On each wheel shaft of a field robot, something must keep a sprocket's 28 mm hub away from the fixed outer ring of the bearing next to it, and pass the wheel's side push of about 100 N to the turning inner ring. The shaft is 15.01 mm there, the gap from sprocket to bearing is 2 mm, and the bearing's inner ring is 20.4 mm across its outside; the shaft's whole end play is only 0.3 mm. Four are needed a year, for a place that can get damp.

A plain ring does the job, provided it touches only the bearing's inner ring. At 19 mm outside it stays 0.7 mm a side within that ring's 20.4 mm. The 15.1 mm bore slips over the shaft by hand.

The 100 N spread over 104 mm², about 1 MPa, so strength decides nothing. Length does: every tenth of a millimetre too much comes off the 0.3 mm of end play. The ring is turned, bored and parted off the bar, and the parted face is then ground to bring it to 2 mm with both faces parallel.

Stainless 303 machines easily and needs no plating, which would change the length.

The part in build123d (millimetres):

```python
"""Shaft spacer."""

from build123d import *

Z = Vector(0, 0, 1)
UP = (Align.CENTER, Align.CENTER, Align.MIN)
SHAFT_D = 15
COLLAR_D = 19
SPACER_L = 2


def seat(point, way, along=None):
    """A place at point whose z points along way."""
    return Location(Plane(origin=point, z_dir=way, x_dir=along))


def bore(d, points, way, depth):
    """Holes from these points along way."""
    with Locations(*[seat(p, way) for p in points]):
        Cylinder(d / 2, depth, align=UP, mode=Mode.SUBTRACT)


with BuildPart() as spacer:
    Cylinder(COLLAR_D / 2, SPACER_L, align=UP)
    bore(SHAFT_D + 0.1, [(0, 0)], Z, SPACER_L)

result = spacer.part
```
